Between the skins of a drone's wing, this part keeps the thin plastic from wrinkling under compression. The skins are 0.8 mm polycarbonate and may be pressed with about 4 MPa when warm; similar supports, 3 mm thick, stand 33 mm ahead and 32 mm behind. It stands 195 mm behind the leading edge, from 194 to 631 mm off the aircraft's centreline. Over that length the skins' inner faces are 37 mm above and 6 mm below the chord plane. It crosses 3 mm ribs centred at 299, 465 and 629.4 mm, which are slotted from above down to 15.4 mm. Two electric leads pass through between 230 and 275 mm, from 6 to 13 mm above the chord plane; for them the three supports ahead leave the lower skin free from 225 to 280 mm. The yearly need is 80, two for each aircraft.

Skin buckling depends on the free width between supports. Between two 3 mm webs that both touch the skin it is 30 mm at most, which gives about 3.6 × 2,300 × (0.8 / 30)² = 5.9 MPa, above the 4 MPa expected.

The web needs stiffness on edge and very little mass, so it is laser-cut from 3 mm birch plywood as a ladder. Rails 3 mm high follow the two skins, and seven windows lie between them, with an eighth for the leads. The posts between windows are 4 mm wide, and wider beside the leads' window and where a rib crosses.

Slots 3.2 mm wide, cut from below to mid-height, halve it into the ribs. It drops in from above and stands upright while the glue sets.

Between 225 and 280 mm a window 19 mm high with rounded corners lets the leads be threaded through. Under it the lower rail runs on, 3 mm high, and bridges 55 mm, little more than the 49 mm of the longest other windows. With a notch open to the lower skin, here and in the three webs ahead, the skin would span 55 mm along the wing. Pressed in that direction it wrinkles like a wide strut, at about 0.9 × 2,300 × (0.8 / 55)² = 0.44 MPa if its ends can turn and at four times that, 1.8 MPa, if they are held fast; both are well under the 4 MPa expected. With the rail, the free width behind this web is 29 mm all along, which gives about 3.6 × 2,300 × (0.8 / 29)² = 6.3 MPa. The three webs ahead are still open to the lower skin there, and their designer is asked for the same 3 mm rail; until they have it, the lower skin ahead of this web still wrinkles at those 0.44 to 1.8 MPa. The 21 mm above the window stays solid and carries the web across the gap.

The part in FreeCAD (millimetres):

```python
"""Fourth inner web, laid flat: X runs out from the aircraft's centreline, Y up from the chord plane, and Z through the plywood."""

import math
import FreeCAD as App
import Part
from FreeCAD import Vector

SKIN = 0.8
PLY = 3
GLUE = 0.1
ROOT_X = 186
TRAIL_T = 2.2
BAND_SPIGOT = 8
WEB_Y, WEB_RAIL, WEB_POST, WEB_PITCH = (75, 130, 162, 195, 227, 260, 292, 326, 358), 3, 4, 52
LEAD_WAY_X = (225, 280)
BOOM_X = 654
PYLON_W = 46
CHORD, THICK, CAMBER = 396, 0.125, 0.04  # constant from the root to the kink


def patch(xs, ys, radius=0):
    """A cutter through the plywood: a rectangle between the limits given."""
    box = Part.makeBox(xs[1] - xs[0], ys[1] - ys[0], PLY + 2, Vector(xs[0], ys[0], -PLY / 2 - 1))
    if radius:
        box = box.makeFillet(radius, [e for e in box.Edges if e.BoundBox.ZLength > PLY])
    return box


def height(y, side, inset=0.0):
    """Height of the wing's upper (1) or lower (-1) face; a NACA four-digit section."""
    s = y / CHORD
    half = 5 * THICK * (0.2969 * math.sqrt(s) - 0.126 * s - 0.3516 * s**2 + 0.2843 * s**3 - 0.1036 * s**4)
    mean = CAMBER * ((0.8 * s - s * s) / 0.16 if s < 0.4 else (0.2 + 0.8 * s - s * s) / 0.36)
    return (mean + side * half) * CHORD + side * s * TRAIL_T / 2 - side * inset


INNER_SKIN = (ROOT_X + GLUE, BOOM_X - PYLON_W / 2 - GLUE)
INNER_RIB_X = (299, 465, INNER_SKIN[1] - PLY / 2)


def web_middle(y):
    """The height at which a web and a rib are halved into each other."""
    return sum(height(y, side) for side in (1, -1)) / 2


def web_edge(y, side):
    return side * min(side * height(y + way * PLY / 2, side, SKIN + GLUE) for way in (1, -1))


def web(y, x0, x1, window=None):
    """A ladder that stands between the skins and is halved into the ribs. window: the ends of the leads' window, and the height of its top over the lower skin; the lower rail runs on under it."""
    bottom, top = web_edge(y, -1), web_edge(y, 1)
    laps = [x for x in INNER_RIB_X if x0 < x < x1]
    posts = sorted({x0, x1, *laps, *(window[0] if window else ())})
    cuts = [patch((x - PLY / 2 - GLUE, x + PLY / 2 + GLUE), (-60, web_middle(y) + GLUE)) for x in laps]
    if window:
        cuts.append(patch(window[0], (bottom + WEB_RAIL, bottom + window[1]), 3))
    low, high = bottom + WEB_RAIL, top - WEB_RAIL
    for a, b in zip(posts, posts[1:]):
        count = 0 if window and (a, b) == window[0] else round((b - a) / WEB_PITCH)
        for k in range(count):
            ends = [a + WEB_POST + (b - a - 2 * WEB_POST) * (k + n) / count + way * WEB_POST / 2 for n, way in ((0, 1), (1, -1))]
            if high - low > PLY:
                cuts.append(patch(ends, (low, high), min(3, 0.4 * (high - low))))
    blank = Part.makeBox(x1 - x0, top - bottom, PLY, Vector(x0, bottom, -PLY / 2))
    return blank.cut(cuts)


WEB_ROOT = ROOT_X + BAND_SPIGOT + GLUE


def inner_web(k):
    """The aileron's and the probe's leads pass through the front four."""
    return web(WEB_Y[k], WEB_ROOT, INNER_SKIN[1], (LEAD_WAY_X, 22) if k < 4 else None)


result = inner_web(3)
Part.show(result)
```
